Under a drone's motor, this part closes the pod from below, clamps the arm tube and cools the speed controller. Take the rotor axis and the tube axis as datum. The 30 mm tube comes from inboard and ends 44 mm short of the rotor axis. The pod body above is 71 mm across, with its lower face level with the tube's axis; a gasket squeezed to 0.8 mm lies between. Four M3 screws come down at 72 and 83 mm inboard, ±21 mm; two M3 go up into the body at 34 mm outboard, ±14.5 mm. The potted controller is 49 mm across and reaches 10 mm below the datum, with two 12.5 mm capacitors toward the tube. A lamp 26 mm wide sits 38 to 44 mm outboard, from 0.8 to 7 mm below the datum; its 1.5 mm lead comes from the controller. The arm is stored with its outboard end down. Spray and wash water reach it; 400 a year.

The controller's heat has to leave through this part, so it is milled from 6061, which conducts well and gives sound threads for the clamp. At 400 a year no casting tool is needed.

The controller lies on a 4 mm floor in a 50 mm bay. Sixteen slots, 2.5 mm wide, cut fins into the lower rim, where the rotor's air passes. They leave 1.25 mm of wall to the bay, so the inside stays closed. A channel 27 mm wide takes the two capacitors side by side and leads on to the tube.

The neck is half of the tube's seat. Its ears stop 0.8 mm short of the body, so the four screws grip the tube before the faces meet. They have 5.2 mm of thread in the ears.

A pocket at the outboard end holds the lamp. Behind it a 2.5 mm hole drains the pod at its lowest corner when the arm is folded. Anodising protects the outside, with fits and threads masked.

The model, in FreeCAD:

```python
"""Pod tray."""

import math

import FreeCAD as App
import Part
from FreeCAD import Vector

CLEAR = {3: 3.4, 4: 4.5, 5: 5.5, 6: 6.6}
BOND = 0.1  # play of the bonded lamp in its pocket, on each side
TUBE_D = 30
POD_R = 35.5
NECK_START, NECK_END, TUBE_STOP, NECK_R, NECK_FLAT = -88, -41, -44, 18, 8.5
EAR_W = 24.5
EAR_T = 6
EAR_END = -67
CLAMP_GAP = 0.8
NOSE_R = 44
NOSE_W = 20
NOSE_BOTTOM = -9
CLAMP_SCREWS = [(x, y) for x in (-83, -72) for y in (-21, 21)]
NOSE_SCREWS = [(34, -14.5), (34, 14.5)]
TRAY_LIP, TRAY_R, TRAY_BOTTOM, TRAY_FLOOR, TRAY_BAY_D = -2.5, 29.5, -14, -10, 50
FIN_GAP, FIN_ROOT, FIN_TOP, NECK_FIN_DEEP = 2.5, 27.5, -7, 1.5
FIN_ANGLES = [side * a for side in (1, -1) for a in range(60, 131, 10)]
NECK_FINS = range(-83, -44, 6)
WAY_W = 27
POD_DRAIN, POD_DRAIN_D = (36, 0), 2.5  # behind the lamp, the lowest corner of a folded pod
LAMP_W, LAMP_BACK, LAMP_H, LAMP_WAY = 26, 38, 7, 4
X = Vector(1, 0, 0)
Z = Vector(0, 0, 1)


def polar(r, degrees):
    return r * math.cos(math.radians(degrees)), r * math.sin(math.radians(degrees))


def cylinder(at, way, d, length):
    return Part.makeCylinder(d / 2, length, Vector(*at), way)


def block(xs, ys, zs):
    sizes = [abs(b - a) for a, b in (xs, ys, zs)]
    return Part.makeBox(*sizes, Vector(min(xs), min(ys), min(zs)))


def round_corners(solid, corners, radius):
    """Fillet the upright edges that stand at these corners."""
    edges = [
        e for e in solid.Edges
        if any(math.hypot(e.CenterOfMass.x - c[0], e.CenterOfMass.y - c[1]) < 0.01 for c in corners)
    ]
    return solid.makeFillet(radius, edges)


def both_sides(corners):
    """Half an outline, completed by its mirror image across the x axis."""
    return corners + [(c[0], -c[1], *c[2:]) for c in corners[::-1]]


def prism(corners, start, end):
    """A solid from start to end in z, through corners (x, y) or (x, y, radius)."""
    points = [Vector(c[0], c[1], start) for c in corners]
    solid = Part.Face(Part.makePolygon(points + points[:1])).extrude(Z * (end - start))
    for c in corners:
        if len(c) > 2:
            solid = round_corners(solid, [c], c[2])
    return solid


def pod(radius, start, end, flange=False, nose=True):
    """Round about the motor, with the lamp's nose outward and the neck, or the clamp's flange, inward."""
    top = (0, 0, end)
    body = cylinder(top, -Z, 2 * radius, end - start)
    corners = []
    if nose:
        tip = cylinder(top, -Z, 2 * NOSE_R, end - start)
        body = body.fuse(tip.common(block((0, NOSE_R + 1), (-NOSE_W, NOSE_W), (start, end))))
        corners += [(math.sqrt(radius**2 - NOSE_W**2), s * NOSE_W) for s in (1, -1)]
    if flange:
        body = body.fuse(prism(both_sides([
            (NECK_START, EAR_W, 3),
            (EAR_END, EAR_W, 3),
            (EAR_END + 8, NECK_R, 5.5),
            (TUBE_STOP - 3, NECK_R, 12),
            polar(radius, 122),
        ]), start, end))
    else:
        body = body.fuse(block((NECK_START, 0), (-NECK_R, NECK_R), (start, end)))
        corners += [(-math.sqrt(radius**2 - NECK_R**2), s * NECK_R) for s in (1, -1)]
    return round_corners(body.removeSplitter(), corners, 5.5)


def neck_facets(side):
    """The corners that make the neck half an octagon, above (1) or below (-1)."""
    facets = []
    for s in (1, -1):
        a = Vector(NECK_START, s * NECK_FLAT, side * NECK_R)
        b = Vector(NECK_START, s * NECK_R, side * NECK_FLAT)
        c = Vector(NECK_START, s * NECK_R, side * NECK_R)
        facets.append(Part.Face(Part.makePolygon([a, b, c, a])).extrude(X * (NECK_END - NECK_START)))
    return facets


def way():
    """From the controller's bay to the tube, with room for the capacitors below and the leads above them."""
    return prism(both_sides([(TUBE_STOP - 5.5, WAY_W / 2, 5.5), (0, WAY_W / 2)]), TRAY_FLOOR, 0)


def fin_slots(angles, root, start, end):
    r = FIN_GAP / 2
    tip = root + 4
    a, b = Vector(root, -r, start), Vector(tip, -r, start)
    c, d = Vector(tip, r, start), Vector(root, r, start)
    wire = Part.Wire([
        Part.LineSegment(a, b).toShape(),
        Part.Arc(b, Vector(tip + r, 0, start), c).toShape(),
        Part.LineSegment(c, d).toShape(),
        Part.Arc(d, Vector(root - r, 0, start), a).toShape(),
    ])
    slot = Part.Face(wire).extrude(Z * (end - start))
    return [slot.rotated(Vector(0, 0, 0), Z, angle) for angle in angles]


def lamp(play=0):
    return prism(both_sides([(LAMP_BACK - play, LAMP_W / 2 + play, 2), (NOSE_R + 2, LAMP_W / 2 + play)]), -LAMP_H, 0)


tray = pod(POD_R, TRAY_LIP, -CLAMP_GAP, flange=True)  # the gap lets the screws draw the clamp onto the tube
ears = pod(POD_R, -EAR_T, TRAY_LIP, flange=True).common(
    block((NECK_START, TUBE_STOP - 8), (-POD_R, POD_R), (-EAR_T, TRAY_LIP))
)
for solid in (
    ears,
    pod(TRAY_R, NOSE_BOTTOM, TRAY_LIP),
    pod(TRAY_R, TRAY_BOTTOM, NOSE_BOTTOM, nose=False),
    block((NECK_START, NECK_END), (-NECK_R, NECK_R), (-NECK_R, TRAY_BOTTOM)),
):
    tray = tray.fuse(solid).removeSplitter()

cuts = neck_facets(-1)
cuts.append(cylinder((NECK_START, 0, 0), X, TUBE_D, TUBE_STOP - NECK_START))
cuts.append(cylinder((0, 0, 0), -Z, TRAY_BAY_D, -TRAY_FLOOR))
cuts.append(way())
cuts.append(cylinder((*POD_DRAIN, 0), -Z, POD_DRAIN_D, -NOSE_BOTTOM))
cuts.append(lamp(BOND))
cuts.append(block((0, LAMP_BACK), (-LAMP_WAY / 2, LAMP_WAY / 2), (-LAMP_H, 0)))
cuts += fin_slots(FIN_ANGLES, FIN_ROOT, TRAY_BOTTOM, FIN_TOP)
for x in NECK_FINS:
    cuts.append(block((x - FIN_GAP / 2, x + FIN_GAP / 2), (-NECK_R, NECK_R), (-NECK_R, NECK_FIN_DEEP - NECK_R)))
for at in CLAMP_SCREWS:
    cuts.append(cylinder((*at, 0), -Z, 3, EAR_T))
for at in NOSE_SCREWS:
    cuts.append(cylinder((*at, 0), -Z, CLEAR[3], -NOSE_BOTTOM))
for tool in cuts:
    tray = tray.cut(tool)

result = tray.removeSplitter()
Part.show(result)
```
